- Job: on the rear post of a small drone's frame, keep one corner of the flight board from lifting off. Nothing else mounts there.
- Datum: the post's axis, at the height where the top of the board's rubber grommet should end up.
- The post ends in a 2.4 mm peg, its top at z = 0.6, with a 0.2 mm chamfer.
- The grommet round the peg is 4.2 mm across. Left free, it would stand about 0.3 mm above the datum.
- The screw is the same 1.2 x 7 mm pan head as on the other posts, with a 2.3 mm head. The peg's pilot hole ends at z = -5.7, and the point must not touch bottom.
- Load: at worst the whole 2.4 g board at 100 g, so 2.4 N upward.
- Indoors, taken off for board repairs; 300 needed a year.

If the screw pressed on the rubber alone, its tightness would decide how stiffly the board is held. So the foot bottoms on the peg: a recess 2.7 mm wide and 0.6 mm deep takes the peg's end, and the underside then stops at z = 0 and squeezes the grommet by a fixed amount.

A plain disc is enough. At 4.4 mm across it covers the 4.2 mm grommet. At 1.6 mm thick it leaves 1 mm of plastic between the peg and the screw head, and it puts the screw's point at z = -5.4, 0.3 mm short of the hole's end. The screw passes freely through a 1.4 mm hole, drilled after printing because so small a hole prints rough.

It is printed flat in PETG. The recess has a 0.2 mm flare at its mouth, so the foot finds the peg by itself.

The model, in FreeCAD:

```python
"""Rear foot. Sits on the rear post's peg, and keeps the board's corner captive. z = 0 is its underside."""

import FreeCAD as App
import Part
from FreeCAD import Vector

MOTOR_L = 16
CAP_H = 0.8
MOTOR_TOP = MOTOR_L + CAP_H
COLLAR_H = 3.6
POST_H = 3.4
PEG_D, PEG_H, PEG_EDGE = 2.4, 3.4, 0.2  # the board's grommet and this foot slip over the peg
FRAME_Z = MOTOR_TOP - COLLAR_H
BOARD_T = 0.8
GROMMET_BELOW = 0.8
GROMMET_ABOVE = 1.2
BOARD_Z = FRAME_Z + POST_H + GROMMET_BELOW
BOARD_TOP = BOARD_Z + BOARD_T
MOUNT_Z = BOARD_TOP + GROMMET_ABOVE
FOOT_D = 4.4
FOOT_T = 1.6
FOOT_HOLE = 1.4
FOOT_RECESS_D = PEG_D + 0.3
FOOT_RECESS_H = FRAME_Z + POST_H + PEG_H - MOUNT_Z


def foot_hole():
    """The recess that sits on a peg, with the screw's hole above it."""
    r, hole = FOOT_RECESS_D / 2, FOOT_HOLE / 2
    edge = Part.makeCone(r + PEG_EDGE, r, PEG_EDGE)
    recess = Part.makeCylinder(r, FOOT_RECESS_H - PEG_EDGE, Vector(0, 0, PEG_EDGE))
    screw = Part.makeCylinder(hole, FOOT_T - FOOT_RECESS_H, Vector(0, 0, FOOT_RECESS_H))
    return edge.multiFuse([recess, screw]).removeSplitter()


foot = Part.makeCylinder(FOOT_D / 2, FOOT_T)
foot = foot.cut(foot_hole())

result = foot
Part.show(result)
```
